The burette counts volume by gearing its pump sleeve up to a small magnet. This gear is the first of the train: one turn of the sleeve must turn the idler eight times.

The idler has 13 teeth of module 0.5, 20° pressure angle and profile shift +0.3. Its axis is 29.25 mm from the sleeve's. Along the sleeve, from the pump's middle, its teeth lie between 24.7 and 29.6 mm.

The gear sits on the sleeve's steel end, 14 mm in diameter and knurled. A flat 6.4 mm from the axis starts at 23 mm and runs to the sleeve's end at 30.4 mm. The gear must neither slip nor creep loose, or the display would be wrong.

Screw posts and ears more than 9 mm from the axis reach out to 24.9 mm, and the housing's side wall is at 31 mm. Its round wall has an inner radius of 28 mm.

The train only turns the magnet, so tooth loads are slight. The space is dry, at 15 to 40 °C. We build 4,000 burettes a year.

Eight times 13 makes 104 teeth. At module 0.5 the pitch diameter is 52 mm, and the standard centre distance, 0.5 x 117 / 2 = 29.25 mm, matches the one given. The idler's +0.3 shift must be balanced, so this gear gets -0.3. Its tips are then 52.7 mm across, 1.65 mm inside the housing's round wall.

At 4,000 a year the gear is moulded, with a pin gate on the hub. Glass-filled PA6 is stiff and creeps less than plain nylon, which the press fit needs.

The toothed disc is 3 mm thick and lies from 25.5 to 28.5 mm. There it clears the screw posts and stays within the idler's teeth.

Its hub is longer, 7 mm, to give the press fit more length. It is 18 mm across, so it clears the posts and ears, and has a 2 mm wall. The bore is 0.09 mm tight on the knurl. A flat in it prevents slipping, and its inner end stops where the sleeve's flat begins.

CAD program (CadQuery, mm):

```python
"""Count gear. z runs outward along the sleeve; z = 0 is the toothed disc's inner face, 25.5 mm from the pump's middle."""

from math import acos, cos, degrees, pi, radians, sin, sqrt, tan
import cadquery as cq

WALL = 2
GRIP = 0.09
GEAR_SEAT = 14
GEAR_FLAT = 6.4
MODULE = 0.5
SHIFT = 0.3
BACKLASH = 0.08
GEAR_TEETH = 104


def polar(r, angle):
    return r * cos(radians(angle)), r * sin(radians(angle))


def keyed_bore(d, flat, z0, z1):
    """A press-fit bore with a flat toward +y."""
    r = (d - GRIP) / 2
    x = sqrt(r**2 - flat**2)
    return (
        cq.Workplane("XY", origin=(0, 0, z0))
        .moveTo(-x, flat)
        .threePointArc((0, -r), (x, flat))
        .close()
        .extrude(z1 - z0)
    )


def teeth(count, shift, z0, z1):
    """Involute spur teeth, 20 degrees."""
    pitch, angle = MODULE * count / 2, radians(20)
    base, root, tip = pitch * cos(angle), pitch + MODULE * (shift - 1.25), pitch + MODULE * (shift + 1)
    radii = [root, (root + tip) / 2, tip]
    half = (MODULE * (pi / 2 + 2 * shift * tan(angle)) - BACKLASH / 2) / (2 * pitch) + tan(angle) - angle
    widths = [degrees(half - tan(acos(base / r)) + acos(base / r)) for r in radii]
    wheel = cq.Workplane("XY", origin=(0, 0, z0)).moveTo(*polar(root, -widths[0]))
    for i in range(count):
        a = 360 * i / count
        wheel = (
            wheel.threePointArc(polar(radii[1], a - widths[1]), polar(tip, a - widths[2]))
            .lineTo(*polar(tip, a + widths[2]))
            .threePointArc(polar(radii[1], a + widths[1]), polar(root, a + widths[0]))
            .lineTo(*polar(root, a + 360 / count - widths[0]))
        )
    return wheel.close().extrude(z1 - z0)


hub = cq.Workplane("XY", origin=(0, 0, -2.5)).circle(GEAR_SEAT / 2 + WALL).extrude(7)

result = (
    teeth(GEAR_TEETH, -SHIFT, 0, 3)
    .union(hub)
    .cut(keyed_bore(GEAR_SEAT, GEAR_FLAT, -2.5, 4.5))
)
```
